An emergency stop button must sit sunk in the side of a mobile robot, so that it does not catch on door frames. Design the piece that holds it behind a window of 50 x 46 mm in a 1.5 mm steel cover. The button needs a 22.3 mm hole; its 40 mm head ends 39 mm in front of the face it is mounted on. The head should stand 15 to 20 mm proud of the cover's outer face, since the bumper below it stands 18 mm proud. The cover is painted after this piece is on, and no oil mist may pass between them. Each robot has two, which makes 240 a year.

The depth follows from the button: 39 mm of head less 22 mm of recess leaves 17 mm proud, just inside the bumper line.

I make it as a pan of DC01, 1.52 mm thick, the same sort of sheet as the cover, so it can be welded all round and painted with it. The weld also closes the joint to mist, but folding leaves the pan's own corners open: each has a slit of 0.35 mm that widens at the floor to a hole about 2 mm across, which would let mist into the robot. So I have all four corners TIG-welded shut too, with filler, from behind and right down to the floor, before the cover is painted. A deep-drawn cup would need a press tool, which 240 a year do not repay; four bends on a laser-cut blank and four welds of 22 mm do the same.

- Inside it measures 50 x 46 mm, flush with the window. The 40 mm head keeps 5 mm at the sides and 3 mm above and below.
- The walls end on the cover's inner face, where the weld runs.
- The 22.3 mm hole is in the middle of the floor and is cut in the flat.

CAD program (build123d, mm):

```python
"""Stop cup."""

import math
from dataclasses import dataclass
from types import SimpleNamespace as Sizes
from build123d import *

SKIN = 1.52
POINT = 0.3  # height of a 118 degree drill's point, in diameters
PANEL_HOLE = 22.3  # IEC 60947-5-1
STOP = Sizes(x=288, z=252, w=50, h=46, deep=22)
UP = (0, 0, 1)


def tan(angle):
    return math.tan(math.radians(angle))


def half_section(profile):
    return Face(Wire.make_polygon([(d / 2, 0, z) for d, z in profile]))


def drill(holes):
    cutters = []
    for h in holes:
        end = -h.depth - 0.3 * h.through
        if h.sink:
            mouth = [(h.sink, 0.3), (h.sink, 0), (h.d, (h.d - h.sink) / 2)]
        elif h.counter:
            mouth = [(h.counter, 0.3), (h.counter, -h.counter_depth), (h.d, -h.counter_depth)]
        elif h.tap and not h.through:
            mouth = [(h.tap, 0.3), (h.tap, -h.tap_depth), (h.d, -h.tap_depth)]
        else:
            mouth = [(h.tap or h.d, 0.3)]
        foot = [(mouth[-1][0], end), (0, end if h.through else end - POINT * h.d)]
        cutters.append(h.place * Solid.revolve(half_section([(0, 0.3), *mouth, *foot]), 360, Axis.Z))
    if cutters:
        add(cutters, mode=Mode.SUBTRACT)


@dataclass(frozen=True)
class Fold:
    """A bend about the line from start to end, the middle of its allowance; what lies to its right is folded."""
    start: tuple
    end: tuple
    angle: float
    radius: float


@dataclass(frozen=True)
class Sheet:
    """A flat blank, its folds, the plane of its underside in the piece, the holes that are drilled after folding, and those left until after welding."""
    blank: Sketch
    t: float
    plane: Plane
    folds: tuple = ()
    holes: tuple = ()
    base: tuple = (0, 0)
    late: tuple = ()


def k_factor(radius, t):
    return 0.38 if radius <= t else 0.43 if radius <= 3 * t else 0.5


def allowance(radius, t, angle=90):
    return math.radians(abs(angle)) * (radius + k_factor(radius, t) * t)


def outline(points, mode=Mode.ADD):
    area = sum(a[0] * b[1] - a[1] * b[0] for a, b in zip(points, points[1:] + points[:1]))
    Polygon(*(points if area > 0 else points[::-1]), align=None, mode=mode)


def pierce(points, d):
    with Locations(*points):
        Circle(d / 2, mode=Mode.SUBTRACT)


def stop_cup_sheet():
    """A pan behind the cover's window, welded to it all round; its corners are welded shut from behind, down to the floor."""
    x, y = STOP.w / 2 + SKIN, STOP.h / 2 + SKIN
    with BuildSketch() as blank:
        folds = pan([(-x, -y), (x, -y), (x, y), (-x, y)], STOP.deep)
        pierce([(0, 0)], PANEL_HOLE)
    return Sheet(blank.sketch, SKIN, Plane.XY.offset(-STOP.deep - SKIN), folds, base=(STOP.w / 2 - 5, 0))


def pan(points, depth, lips=None):
    """Draws the flat of a pan on an outline that runs counter-clockwise, and gives its folds; `lips` turn outward at its rim."""
    setback, bend = 2 * SKIN, allowance(SKIN, SKIN)
    points = [Vector(p) for p in points]
    ways = [(b - a).normalized() for a, b in zip(points, points[1:] + points[:1])]
    turns = [tan(a.get_angle(b) / 2) for a, b in zip(ways[-1:] + ways, ways)]
    inner = [p + (way * turn - way.cross(Vector(UP))) * setback for p, way, turn in zip(points, ways, turns)]
    outline([(p.X, p.Y) for p in inner])
    walls, rims = [], []
    for k, (a, b, way) in enumerate(zip(inner, inner[1:] + inner[:1], ways)):
        def spot(along, out):
            return tuple(a + way * along + way.cross(Vector(UP)) * out)[:2]

        length, lip = (b - a).length, (lips or {}).get(k, 0)
        rim = bend + depth - (2 if lip else 1) * setback
        wing = [SKIN * turn - 0.25 for turn in (turns[k], turns[(k + 1) % len(turns)])]
        edge = rim + bend + lip - SKIN if lip else rim
        outline([spot(0, 0), spot(length, 0), spot(length, bend + 0.5), spot(length + wing[1], bend + 0.5), spot(length + wing[1], edge),
                 spot(-wing[0], edge), spot(-wing[0], bend + 0.5), spot(0, bend + 0.5)])
        walls.append(Fold(spot(0, bend / 2), spot(length, bend / 2), 90, SKIN))
        if lip:
            rims.append(Fold(spot(-wing[0], rim + bend / 2), spot(length + wing[1], rim + bend / 2), -90, SKIN))
    return rims + walls


sheet = stop_cup_sheet()

t, blank, zones = sheet.t, sheet.blank.faces()[0], []
for fold in sheet.folds:
    a, b, width = Vector(fold.start), Vector(fold.end), allowance(fold.radius, t, fold.angle)
    along = (b - a).normalized()
    frame = Plane(a, x_dir=along.cross(Vector(UP)), z_dir=UP).location * Pos(-width / 2, 0)
    zones.append((fold, frame, width, frame * Pos(width / 2, (b - a).length / 2) * Face.make_rect(width, (b - a).length)))
flats = Compound([blank]).cut(*[z[3] for z in zones]).faces() if zones else [blank]
todo, solids = [(min(flats, key=lambda f: f.distance_to(Vector(sheet.base))), sheet.plane.location)], []
left = [f for f in flats if f is not todo[0][0]]
while todo:
    flat, place = todo.pop()
    solids.append(place * Solid.extrude(flat, (0, 0, t)))
    for fold, frame, width, zone in [z for z in zones if flat.distance_to(z[1] * Edge.make_line((0, 1), (0, z[3].area / z[2] - 1))) < 0.001]:
        zones = [z for z in zones if z[0] is not fold]
        pivot = Axis((0, 0, t + fold.radius if fold.angle > 0 else -fold.radius), (0, -1 if fold.angle > 0 else 1, 0))
        for strip in (Compound([blank]) & zone).faces():
            box = (frame.inverse() * strip).bounding_box()
            section = Face(Wire.make_polygon([(0, box.min.Y, 0), (0, box.max.Y, 0), (0, box.max.Y, t), (0, box.min.Y, t)]))
            solids.append(place * frame * Solid.revolve(section, abs(fold.angle), pivot))
        onward = place * frame * Pos(pivot.position) * Rot(0, -fold.angle, 0) * Pos(-pivot.position) * Pos(-width, 0) * frame.inverse()
        for x, lies in ((0, place), (width, onward)):
            beside = [f for f in left if f.distance_to(frame * Edge.make_line((x, 1), (x, zone.area / width - 1))) < 0.001]
            left = [f for f in left if all(f is not g for g in beside)]
            todo += [(f, lies) for f in beside]
with BuildPart() as piece:
    add(solids)
    drill([*sheet.holes, *sheet.late])

result = piece.part
```
